On a gantry, the moving end of an energy chain travels with the bridge, and this part holds it there. Datum: the bridge's flat outer side, x outward; y = 0 where the chain's end link begins; z = 0 at the link's top.

- Fixing: two M5 threads in the side, at y = 33 and 52, z = -11.
- End link: 38 mm wide, centred at x = 28.5, hanging below z = 0. Two M3 countersunk screws come up through it at y = 5 and 13.
- Earth: an M4 screw stands outward as a stud near the link. Its head is 2.2 mm high.
- Cables: a bundle of 12 mm comes down from above and must be tied about 60 mm over the link.
- The bridge's side is flat from z = -20 up to 75.
- Braking at up to 38 m/s², with well under 1 kg of chain and cable. If the drive fails, the bridge runs onto its buffers at up to 2 m/s and stops in 14 mm.
- 100 a year; the part belongs to the earth path.

In braking the load is below 40 N. A stop on the buffers averages 2² / (2 x 0.014) = 143 m/s² and peaks at about twice that, which makes up to 290 N. At 24 mm from the middle of the leg's sheet this gives 7 Nm. If only half of the leg's 64 mm above the notch carries it, the stress is 145 MPa, against a yield strength of 355 MPa. So stiffness and simple making decide. One piece of 3 mm S355MC, the cold-forming grade, which bears an inner bend radius of 3 mm, is laser-cut and bent once: an upright leg 60 mm long and a 36 mm wide tab over the end link.

The leg stands 3 mm off the bridge on spacer washers. That gap takes the 2.2 mm head of the earth screw, which would otherwise hold the leg away. The stud's M4 thread is tapped in the sheet.

The tab is only 20 mm long, enough for the two M3 threads. Behind it the leg drops 19 mm to reach the M5 screws below the level of the tab. A 5 mm wide notch separates the two, so the bend ends freely and does not tear the leg.

Upward the leg reaches 72 mm. Two 4.5 mm holes near its top take a cable tie, set on a slant to suit the way the bundle comes down. This keeps the cables' pull off the chain's own strain relief.

CAD program (CadQuery, mm):

```python
"""Chain carrier.

x = 0 is the leg's back, 3 mm outside the bridge's side; y = 0 is where the end link begins, and z = 0 is its top.
CARRIER_SCREWS, CARRIER_STUD and CARRIER_TIE give y with its sign reversed.
"""

import cadquery as cq

PROFILE_W = 80
BRIDGE_L = 835
SIDE = PROFILE_W / 2
BLOCK = 86.6
SPAN = BRIDGE_L + 2 * BLOCK - PROFILE_W
LEFT_FACE = -SPAN / 2 - SIDE
SHEET = 3
BEND_R = 3
SHEET_CORNER = 3
CHAIN_X = LEFT_FACE - 28.5
CHAIN_END_SCREWS = (5, 13)
CARRIER_GAP, CARRIER_W, CARRIER_TAB, CARRIER_L, CARRIER_H, CARRIER_STEP, CARRIER_RELIEF, CARRIER_DROP = 3, 36, 20, 60, 72, 8, 5, 19
CARRIER_SCREWS, CARRIER_STUD, CARRIER_TIE, TIE_HOLE = [(-52, -11), (-33, -11)], (-9, 24), (-46, 62), 4.5
TIE_HOLES = [(CARRIER_TIE[0] + side * 3, CARRIER_TIE[1] - side * 4) for side in (-1, 1)]
CLEARANCE = {3: 3.4, 4: 4.5, 5: 5.5, 6: 6.6}


def bent_corner(height, width):
    """Section of a sheet that lies along +x from the origin and has a leg up at x = 0."""
    bend = BEND_R + SHEET
    return (
        cq.Workplane("XZ")
        .moveTo(width, 0)
        .lineTo(bend, 0)
        .tangentArcPoint((0, bend), relative=False)
        .lineTo(0, height)
        .lineTo(SHEET, height)
        .lineTo(SHEET, bend)
        .tangentArcPoint((bend, SHEET), relative=False)
        .lineTo(width, SHEET)
        .close()
    )


def carrier_leg():
    """The chain carrier's upright, with its holes for screws, earth stud and cable tie."""
    return (
        cq.Workplane("YZ")
        .polyline([
            (0, BEND_R + SHEET),
            (CARRIER_TAB, BEND_R + SHEET),
            (CARRIER_TAB, CARRIER_STEP),
            (CARRIER_TAB + CARRIER_RELIEF, CARRIER_STEP),
            (CARRIER_TAB + CARRIER_RELIEF, -CARRIER_DROP),
            (CARRIER_L, -CARRIER_DROP),
            (CARRIER_L, CARRIER_H),
            (0, CARRIER_H),
        ])
        .close()
        .extrude(SHEET)
        .edges("|X")
        .filter(lambda e: abs(e.Center().z - CARRIER_STEP) < 0.01)
        .fillet(1)
        .edges("|X and (>Z or <Z)")
        .fillet(SHEET_CORNER)
        .pushPoints([(-y, z) for y, z in CARRIER_SCREWS])
        .circle(CLEARANCE[5] / 2)
        .cutBlind(SHEET)
        .pushPoints([(-CARRIER_STUD[0], CARRIER_STUD[1])])
        .circle(4 / 2)
        .cutBlind(SHEET)
        .pushPoints([(-y, z) for y, z in TIE_HOLES])
        .circle(TIE_HOLE / 2)
        .cutBlind(SHEET)
    )


end_holes = (
    cq.Workplane("XY")
    .pushPoints([(LEFT_FACE - CARRIER_GAP - CHAIN_X, y) for y in CHAIN_END_SCREWS])
    .circle(3 / 2)
    .extrude(SHEET)
)

result = (
    bent_corner(CARRIER_STEP, CARRIER_W)
    .extrude(-CARRIER_TAB)
    .union(carrier_leg())
    .cut(end_holes)
)
```
